Behind the base of a packing robot sits a box where the floor cables plug in. Please design its side and rear walls. The floor and front are already drawn as one L-shaped sheet, 395.4 mm wide. Datum: the front sheet's front face, on the centre line, at the floor's top face. The floor runs 198.2 back, and its two rear corners are notched to a radius of 3.5, to clear a bend there. A flat rim, 400 wide and 221.5 deep, lies on top at height 162.

The rear wall carries a socket plate, 220 wide and 160 high, centred 85 to the right, seen from behind, at height 80. The sockets' backs need an opening of 170 × 140 there. The plate's six M5 screws stand 100 to either side of its centre, at mid-height and 58 above and below. An M6 earth stud goes 45 left of the centre line at height 128. People tug at the plugs, and the hall is splashed. We need 200 a year.

The walls must close three sides against splashes and hold a plate that gets pulled. I make them from one strip of 2.28 mm stainless 304, laser-cut and bent twice into a U, 400 mm wide outside. That leaves no seam at the rear corners. The floor fits between the sides, and the rim covers the top edge, so both can be welded all round.

The strip is 178 mm high and ends 16 mm below the floor's top. This leaves a lip under the floor for the weld, and water drips off it.

The opening is 170 × 140 mm with 3 mm corners, and 12 mm of wall remains above it. An M5 thread cut in this sheet would have fewer than three turns, so the six screw places are 6.4 mm holes for pressed-in nuts. A 6 mm hole takes the earth stud. The bends have an inner radius of 3 mm, and every hole lies on flat metal.

CAD program (CadQuery, mm):

```python
"""Side and rear walls of the connector box. The brief's datum lies at (-374.5, 0, 22); x points to the front, y to the left as seen from behind, and z up."""

import cadquery as cq

BASE_REAR = -372
SHEET_T, SHEET_R = 2.28, 3
BOX_SEAL_T, BOX_SEAL_GAP = 3, 2.5
BOX_REAR = -575
BOX_FRONT = BASE_REAR - BOX_SEAL_GAP
BOX_HALF = 200
BOX_Z = (6, 184)
BOX_MIDDLE_Z = 102
SOCKET_WINDOW_AT = (BOX_REAR, -85, BOX_MIDDLE_Z)
SOCKET_WINDOW = (170, 140)
CLINCH = {3: (4.2, 6.3, 1.5), 4: (5.4, 7.9, 2), 5: (6.4, 8.7, 2)}  # self-clinching nuts: hole, body, height

LENGTH = BOX_FRONT - BOX_REAR
HEIGHT = BOX_Z[1] - BOX_Z[0]

# Bent sheet, open to the front
inside = (
    cq.Workplane("XY", origin=(BOX_REAR + SHEET_T, 0, BOX_Z[0]))
    .box(LENGTH - SHEET_T, 2 * (BOX_HALF - SHEET_T), HEIGHT, centered=(False, True, False))
    .edges("|Z and <X").fillet(SHEET_R)
)
wall = (
    cq.Workplane("XY", origin=(BOX_REAR, 0, BOX_Z[0]))
    .box(LENGTH, 2 * BOX_HALF, HEIGHT, centered=(False, True, False))
    .edges("|Z and <X").fillet(SHEET_R + SHEET_T)
    .cut(inside)
)

# Holes for the socket plate's nuts
nut_holes = (
    cq.Workplane("YZ", origin=SOCKET_WINDOW_AT)
    .rarray(200, 58, 2, 3)
    .circle(CLINCH[5][0] / 2)
    .extrude(SHEET_T)
)

# Earth stud hole
earth_hole = cq.Workplane("YZ", origin=(BOX_REAR, 45, 150)).circle(6 / 2).extrude(SHEET_T)

# Socket window
window = (
    cq.Workplane("YZ", origin=SOCKET_WINDOW_AT)
    .rect(*SOCKET_WINDOW)
    .extrude(BOX_SEAL_T)
    .edges("|X").fillet(3)
)

result = wall.cut(nut_holes).cut(earth_hole).cut(window)
```
